Your part is the hand-turned locking ring of a coolant hose coupling. It catches two pins on the mating half and must turn freely, so that the hose does not.

Zero is the coupling's valve face; plus is toward the hose. The ring turns on a 16.35 mm barrel (0 to 5.5 mm) and a 16.35 mm spigot (7.2 to 13.2 mm). Between them is a 14.1 mm tube, and at 13.2 mm a hex closes the space. The barrel's rear shoulder can take the pull. The barrel comes with an M14 thread behind it and is screwed in after the ring is fitted.

The mating half needs a 16.5 mm bore. Its two opposed 3 mm pins have tips 19.5 mm across. Their centres must reach -2.3 mm at full push and rest at -5.55 mm when locked, where springs press them toward minus.

Pull is 600 N. Lock within a quarter turn, and let neither a twist alone nor a pull alone release it. Stay within 22 mm across and 16 mm ahead of zero. Wet or gloved hands; coloured red; 5,000 a year.

Two slots, 3.5 mm wide for the 3 mm pins, lead in from flared mouths and round through 66 degrees. Each ends in a pocket 3 mm deep that runs back toward the mouth. The springs hold the pins there, and the user must push before twisting.

In the 1.5 mm wall the pins bear on 9 mm², 67 MPa at 600 N; the bending round the slots is still to be tested. An inner rib 1.5 mm wide passes the pull to the barrel's shoulder. It has 0.2 mm of end play, and its 14.7 mm bore passes over the M14 thread, so the sleeve goes on from behind in one piece.

A 5.5 mm diamond knurl behind a narrower waist gives the fingers a hold.

The sleeve is turned from bar, knurled while still solid, then bored from both ends because of the rib. One drill pass makes both pin seats, which locate the part for slot milling. Each ramp is a single arc cut from one direction; this is cheap, but its loaded flank leans by up to 10 degrees. Anodising resists pin wear and takes the red dye.

The part in FreeCAD (millimetres):

```python
"""Sleeve. Its z runs from the mouth toward the hose; the valve face, the brief's zero, is at z = 14 mm."""

import FreeCAD as App
import Part
from FreeCAD import Vector
from math import asin, cos, pi, radians, sin, tan

EDGE = 0.2  # broken edges
SLEEVE_D, SLEEVE_BORE, SLEEVE_L, SLEEVE_END_D = 19.5, 16.5, 27, 18.8
SLEEVE_EDGE, SLEEVE_GAP = 0.3, 0.2
WAIST_D, WAIST_FROM, WAIST_RAMP, WAIST_BLEND = 18.3, 14.8, 0.8, 1
KNURL_D, KNURL_FROM, KNURL_TO, KNURL_DEPTH = 19.6, 19, 24.5, 0.25
KNURL_TEETH, KNURL_HELIX, KNURL_VEE = 46, 30, 120  # DIN 82 RGE 1.2; the V is measured along the axis
SLOTS, SLOT_W, SLOT_FLARE = 2, 3.5, 1
SLOT_DEPTH, TWIST, POCKET = 11.7, 66, 3  # the pin goes in and round, then drops back
RAMP_INDEX, RAMP_ARC = 15, 74  # each ramp is one arc, cut from one direction; its loaded flank leans up to 10 degrees
RIB_D, RIB_W, RIB_PLAY = 14.7, 1.5, 0.05  # the rib runs between barrel and spigot, and takes the pull
FACE_AT = -13.2  # the valve face, from the front of the hex
BARREL_L = 5.5
KNURL_ROOT, KNURL_LEAD = KNURL_D - 2 * KNURL_DEPTH, pi * KNURL_D / tan(radians(KNURL_HELIX))
KNURL_RUN_OUT = KNURL_FROM - WAIST_RAMP
WALL_R, RAMP_R, PIN_SEAT = (SLEEVE_D + SLEEVE_BORE) / 4, SLOT_DEPTH - SLOT_FLARE, SLOT_DEPTH - POCKET
ENTRY = -WALL_R * sin(radians(RAMP_INDEX))  # across, in the ramp's plane
RAMP_END = (ENTRY + RAMP_R * (1 - cos(radians(RAMP_ARC))), SLOT_FLARE + RAMP_R * sin(radians(RAMP_ARC)))
CROSSING = (WALL_R * sin(asin(RAMP_END[0] / WALL_R) - radians(TWIST - RAMP_INDEX)), RAMP_END[1])  # the ramp's end, in the pocket's plane
MOUTH_AT = -SLEEVE_GAP - SLEEVE_L
RIB_AT = FACE_AT + BARREL_L + RIB_PLAY - MOUTH_AT
SLEEVE_OUTSIDE = [
    (SLEEVE_D - 2 * SLEEVE_EDGE, 0), (SLEEVE_D, SLEEVE_EDGE),
    (SLEEVE_D, WAIST_FROM, WAIST_BLEND), (WAIST_D, WAIST_FROM + WAIST_RAMP, WAIST_BLEND),
    (WAIST_D, KNURL_FROM - WAIST_RAMP, WAIST_BLEND), (KNURL_D, KNURL_FROM), (KNURL_D, KNURL_TO),
    (SLEEVE_END_D, SLEEVE_L - EDGE), (SLEEVE_END_D - 2 * EDGE, SLEEVE_L)]
SLEEVE_FRONT_BORE = [(SLEEVE_BORE + 2 * SLEEVE_EDGE, 0), (SLEEVE_BORE, SLEEVE_EDGE), (SLEEVE_BORE, RIB_AT), (RIB_D, RIB_AT)]
SLEEVE_REAR_BORE = [
    (RIB_D, RIB_AT + RIB_W), (SLEEVE_BORE, RIB_AT + RIB_W), (SLEEVE_BORE, SLEEVE_L - EDGE), (SLEEVE_BORE + 2 * EDGE, SLEEVE_L)]
ORIGIN, AXIS = Vector(0, 0, 0), Vector(0, 0, 1)


def line(start, end):
    return Part.LineSegment(start, end).toShape()


def arc(start, middle, end):
    return Part.Arc(start, middle, end).toShape()


def section(outside, inside):
    """The half section between two outlines."""
    outline = outside + inside[::-1]
    corners = [Vector(d / 2, 0, z) for d, z, *_ in outline]
    edges, start = [], corners[-1]
    for i, (_, _, *blend) in enumerate(outline):
        corner = corners[i]
        if blend:
            radius = blend[0]
            back = (corners[i - 1] - corner).normalize()
            ahead = (corners[i + 1] - corner).normalize()
            half = back.getAngle(ahead) / 2
            reach = radius / tan(half)
            middle = corner + (back + ahead).normalize() * (radius / sin(half) - radius)
            edges.append(line(start, corner + back * reach))
            edges.append(arc(corner + back * reach, middle, corner + ahead * reach))
            start = corner + ahead * reach
        else:
            edges.append(line(start, corner))
            start = corner
    return Part.Face(Part.Wire(edges))


def ramp_point(radius, angle):
    """A point on an arc about the ramp's centre, `angle` degrees in from the entry."""
    return Vector(0, ENTRY + RAMP_R - radius * cos(radians(angle)), SLOT_FLARE + radius * sin(radians(angle)))


def slot_cutter():
    """One bayonet slot: flared entry and ramp, then the crossing and the locking pocket."""
    left, right = ENTRY - SLOT_W / 2 - SLOT_FLARE, ENTRY + SLOT_W / 2 + SLOT_FLARE
    bend = SLOT_FLARE * sin(radians(45))
    outer, inner = RAMP_R + SLOT_W / 2, RAMP_R - SLOT_W / 2
    tip = Vector(0, RAMP_END[0] + SLOT_W / 2 * sin(radians(RAMP_ARC)), RAMP_END[1] + SLOT_W / 2 * cos(radians(RAMP_ARC)))
    through = Vector(SLEEVE_D, 0, 0)
    ramp = Part.Wire([
        line(Vector(0, right, -SLOT_FLARE), Vector(0, left, -SLOT_FLARE)),
        line(Vector(0, left, -SLOT_FLARE), Vector(0, left, 0)),
        arc(Vector(0, left, 0), Vector(0, left + bend, SLOT_FLARE - bend), ramp_point(outer, 0)),
        arc(ramp_point(outer, 0), ramp_point(outer, RAMP_ARC / 2), ramp_point(outer, RAMP_ARC)),
        arc(ramp_point(outer, RAMP_ARC), tip, ramp_point(inner, RAMP_ARC)),
        arc(ramp_point(inner, RAMP_ARC), ramp_point(inner, RAMP_ARC / 2), ramp_point(inner, 0)),
        arc(ramp_point(inner, 0), Vector(0, right - bend, SLOT_FLARE - bend), Vector(0, right, 0)),
        line(Vector(0, right, 0), Vector(0, right, -SLOT_FLARE)),
    ])
    cutter = Part.Face(ramp).extrude(through).rotated(ORIGIN, AXIS, RAMP_INDEX)
    for across, along in (CROSSING, (0, PIN_SEAT)):
        start, end = Vector(0, across, along), Vector(0, 0, SLOT_DEPTH)
        ahead = (end - start).normalize() * (SLOT_W / 2)
        side = Vector(0, -ahead.z, ahead.y)
        outline = Part.Wire([
            line(start + side, end + side),
            arc(end + side, end + ahead, end - side),
            line(end - side, start - side),
            arc(start - side, start - ahead, start + side),
        ])
        leg = Part.Face(outline).extrude(through).rotated(ORIGIN, AXIS, TWIST)
        cutter = cutter.fuse(leg)
    return cutter


def knurl_groove(hand):
    """One V groove of the diamond knurl; `hand` is 1 or -1."""
    length, high = KNURL_TO - KNURL_RUN_OUT, 1.4 * KNURL_DEPTH
    half = high * tan(radians(KNURL_VEE / 2)) * tan(radians(KNURL_HELIX))
    root = Vector(KNURL_ROOT / 2, 0, KNURL_RUN_OUT)
    vee = Part.makePolygon([root, root + Vector(high, -half, 0), root + Vector(high, half, 0), root])
    spine = Part.Wire([line(Vector(0, 0, KNURL_RUN_OUT), Vector(0, 0, KNURL_TO))])
    helix = Part.makeHelix(KNURL_LEAD, length, 1, 0, hand < 0)
    helix.translate(Vector(0, 0, KNURL_RUN_OUT))
    sweep = Part.BRepOffsetAPI.MakePipeShell(spine)
    sweep.setAuxiliarySpine(helix, True, 0)
    sweep.add(vee)
    sweep.build()
    sweep.makeSolid()
    return sweep.shape()


slot = slot_cutter()
sleeve = section(SLEEVE_OUTSIDE, SLEEVE_FRONT_BORE + SLEEVE_REAR_BORE).revolve(ORIGIN, AXIS, 360)
for i in range(SLOTS):
    sleeve = sleeve.cut(slot.rotated(ORIGIN, AXIS, 360 / SLOTS * i))
for hand in (1, -1):
    groove = knurl_groove(hand)
    grooves = [groove.rotated(ORIGIN, AXIS, 360 / KNURL_TEETH * i) for i in range(KNURL_TEETH)]
    sleeve = sleeve.cut(Part.makeCompound(grooves))

result = sleeve.removeSplitter()
Part.show(result)
```
